A field robot's axle box rolls and pitches on one ball joint. This piece ties the joint to the box. We build two a year.

All positions are from the ball's centre, with y pointing away from the box and z up.
- The ball is 16 mm wide along z, with a 5 mm bore for an upright M5 bolt that goes in from above.
- The arm that holds the ball is 8 mm thick. Its nose has a 10 mm radius round the ball, and it leaves toward +y.
- The arm must be free to roll ±10° about y. As the axle rises and drops, it also pitches about x: its far end goes 11° down and 2° up.
- The box's wall is a 3 mm sheet whose outer face stands at y -17. It has two M4 clearance holes at x ±7, z 0, and takes screws 8 mm long from inside.
- Knocks bring 300 N in any direction.
- The joint sits in the open, in mud and wet.

The bolt should be held on both sides of the ball, so the piece is a fork: two 6 mm cheeks, 16 mm apart, on a 6 mm back. I mill it from a 6061 block, since the slot needs parallel faces that clamp the ball.

The slot's floor stands 11 mm from the ball's centre, 1 mm clear of the arm's nose. The cheeks are 24 mm wide. At their edge an arm rolled by 10° rises to about 6 mm, and the cheek stands at 8 mm. Pitched by 11° as well, the arm comes to 7.6 mm at the cheek's tip, which still clears. Its nose then reaches 10 × cos 11° + 4 × sin 11° = 10.6 mm, so 0.4 mm is left to the slot's floor.

If one cheek takes all 300 N upright, its root sees 300 × 11 / 144 = 23 MPa. The slot's inner corners have a 3.2 mm radius.

The upper cheek has a 5.1 mm hole and the lower one an M5 thread, so no nut has to be held under the robot. The M4 threads run through the back; the 8 mm screws use 5 mm of it and stay out of the slot.

CAD program (FreeCAD, mm):

```python
"""Clevis. Origin on the centre of the arm's ball, whose bolt stands upright."""

import FreeCAD as App
import Part
from FreeCAD import Vector

Y = Vector(0, 1, 0)
Z = Vector(0, 0, 1)
SHEET = 3
PIVOT_BALL_W = 16
BOX_Y = 57
CLEVIS_SCREWS, CLEVIS_CHEEK, CLEVIS_W, CLEVIS_HOLE = (-7, 7), 6, 24, 5.1
PIVOT_Y = 77


def both(half):
    return (-half, half)


def plate(y, z, radius):
    """A block across the clevis, its edges along x rounded."""
    box = Part.makeBox(CLEVIS_W, y[1] - y[0], z[1] - z[0], Vector(-CLEVIS_W / 2, y[0], z[0]))
    return box.makeFillet(radius, [e for e in box.Edges if e.BoundBox.XLength > CLEVIS_W / 2])


def rod(point, way, d, length):
    return Part.makeCylinder(d / 2, length, point, way)


back, gap = BOX_Y + SHEET - PIVOT_Y, PIVOT_BALL_W / 2
cheek = gap + CLEVIS_CHEEK
clevis = plate((back, 7), both(cheek), 1)
clevis = clevis.cut(plate((back + CLEVIS_CHEEK, 20), both(gap), 3.2))
for x in CLEVIS_SCREWS:
    clevis = clevis.cut(rod(Vector(x, back, 0), Y, 4, CLEVIS_CHEEK))  # M4
clevis = clevis.cut(rod(Vector(0, 0, 0), Z, CLEVIS_HOLE, cheek))
clevis = clevis.cut(rod(Vector(0, 0, 0), -Z, 5, cheek))  # M5

result = clevis.removeSplitter()
Part.show(result)
```
